This part holds a fibre's ceramic ferrule, 2.5 mm across and 10.5 mm long, 9.6 mm behind a lens 6 mm across and 3.6 mm thick, with 12 mm focal length, so that the light leaves as a parallel beam. Its front end stands against a ring at the bottom of a 10 mm bore, 11 mm deep, in which it is turned to set the polarisation; an M3 set screw with a 2 mm tip, 5.5 mm behind that ring, then presses it onto two edges, and the fibre's loop begins 29.5 mm behind the ring. At the lens the beam is 2.1 mm wide and runs 0.8 mm off the axis, wedges further on can correct its direction by 9 mrad, no pull reaches the fibre here, and 150 are built each year for 15 to 30 °C.

Focus and polarisation are set separately. The ferrule slides in a 2.53 mm bore until the beam is parallel and is then bonded, and the whole sleeve turns in its seat on a plain 9.97 mm outside. The play in the ferrule's bore can put the fibre 0.015 mm off centre, which bends the beam by 0.015 / 12 = 1.25 mrad, well within what the wedges correct.

The lens rests on a 0.3 mm ledge 4.5 mm behind the front end, so its glass stays clear of the ring. The set screw's tip lands just behind that ledge, on a wall 2.3 mm thick, and does not squeeze the lens.

Between ferrule and lens the bore is 5.4 mm. That leaves 2.7 - 0.8 - 1.05 = 0.85 mm beside the beam. The sleeve is 22 mm long, and the ferrule's tail ends about 5 mm before the loop.

Turned in 303 stainless steel and passivated, it keeps its close fits.

CAD program (build123d, mm):

```python
"""Collimator sleeve. z = 0 is its rear end, where the ferrule goes in; the front end, against the ring, is at z = 22."""

from build123d import *

EDGE, BREAK = 0.5, 0.3
BOND = 0.05  # glue line; in a close bore, the whole play
SLEEVE_D, SLEEVE_L, SLEEVE_PLAY, CONE_BORE, CONE_FROM = 10, 22, 0.03, 5.4, 7
LENS_D = 6
LENS_AT = 17.5
FERRULE_D = 2.5


def turned(*profile):
    with BuildPart() as part:
        with BuildSketch(Plane.XZ):
            Polygon(*profile, align=None)
        revolve(axis=Axis.Z)
    return part.part


outside, ferrule, lens = (SLEEVE_D - SLEEVE_PLAY) / 2, (FERRULE_D + SLEEVE_PLAY) / 2, (LENS_D + BOND) / 2

result = turned((ferrule + BREAK, 0), (outside, 0), (outside, SLEEVE_L - EDGE), (outside - EDGE, SLEEVE_L), (lens, SLEEVE_L),
              (lens, LENS_AT), (CONE_BORE / 2, LENS_AT), (CONE_BORE / 2, CONE_FROM), (ferrule, CONE_FROM), (ferrule, BREAK))
```
